Design the cross member that stops a robot's elbow drive at the end of its travel. It spans two upright steel plates, 16 mm thick, whose inner faces are 180 mm apart; measure along it from the middle.

A rubber-like bumper, 40 mm across with an M10 stud 11 mm long, sits on one face at +18 mm. The drive's stop lever strikes it squarely. At the drive's peak, with the lowered forearm's weight behind it, that is 8.8 kN.

On the same face, at −19 mm, stands a 12 mm thick post that anchors a levelling rod. Its foot is 40 mm high and has two M6 threads, 12 mm deep and 24 mm apart across the member. There are two such stops in each robot, one for each end of travel; only one carries the post. That makes 300 a year.

The two ends of travel differ only by the post, so one bar with all the holes serves both.

It is a 180 mm length of 40 mm square S355, sawn, then drilled and tapped in a jig. S355 welds straight to the plates, and the bar then ties them together as well. The 40 mm face carries the whole bumper and the post's foot.

With the ends reckoned as hinged, 8.8 kN at +18 mm bends the bar with 8.8 × 72 × 108 / 180 = 380 N m. At the bumper's thread I count only 30 mm of width: 380 N m / 8,000 mm³ = 48 MPa, so it is stiff and far from yielding.

The M10 thread is 14 mm deep for the 11 mm stud. Two 6.6 mm holes run right through at −19 mm, so the post's screws go in from the back.

The part in CadQuery (millimetres):

```python
"""Lever bar."""

import math
import cadquery as cq

PITCH = {3: 0.5, 4: 0.7, 5: 0.8, 6: 1, 8: 1.25, 10: 1.5, 12: 1.75, 14: 1.5, 16: 2, 20: 1.5}  # M14 and M20 are fine
TAP_DRILL = {3: 2.5, 4: 3.3, 5: 4.2, 6: 5, 8: 6.8, 10: 8.5, 12: 10.2, 14: 12.5, 16: 14, 20: 18.5}
CLEAR = {3: 3.4, 4: 4.5, 5: 5.5, 6: 6.6, 8: 9, 10: 11, 12: 13.5, 16: 18}
CHEEK_IN = 90
BAR = 40
CRANK_Z = 8
LEVER_T = 20
LEVEL_T = 12
LEVEL_Z = -13


def drill_point(d):
    return d / 2 / math.tan(math.radians(70))


def tapped(size, depth):
    """A blind thread, with the tap drill three pitches deeper."""
    core, floor = TAP_DRILL[size], depth + 3 * PITCH[size]
    return (
        cq.Workplane("XZ")
        .polyline([(0, 0), (size / 2, 0), (size / 2, -depth), (core / 2, -depth), (core / 2, -floor), (0, -floor - drill_point(core))])
        .close()
        .revolve(360, (0, 0), (0, 1))
    )


POST_SCREWS_X = (-12, 12)
LEVER_SEAT = (0, BAR / 2, CRANK_Z + LEVER_T / 2)
POST_SCREWS = [(x, LEVEL_Z - LEVEL_T / 2) for x in POST_SCREWS_X]

lever_thread = tapped(10, 14).rotate((0, 0, 0), (1, 0, 0), -90).translate(LEVER_SEAT)
post_holes = (
    cq.Workplane("XZ", origin=(0, BAR / 2, 0))
    .pushPoints(POST_SCREWS)
    .circle(CLEAR[6] / 2)
    .extrude(BAR)
)

# Carries a bumper for the drive's stop lever and, in one of a robot's two bars, the levelling rod's post on the same face (+Y); Z runs along the bar from its middle
bar = (
    cq.Workplane("XY")
    .box(BAR, BAR, 2 * CHEEK_IN)
    .cut(lever_thread)
    .cut(post_holes)
)

result = bar
```
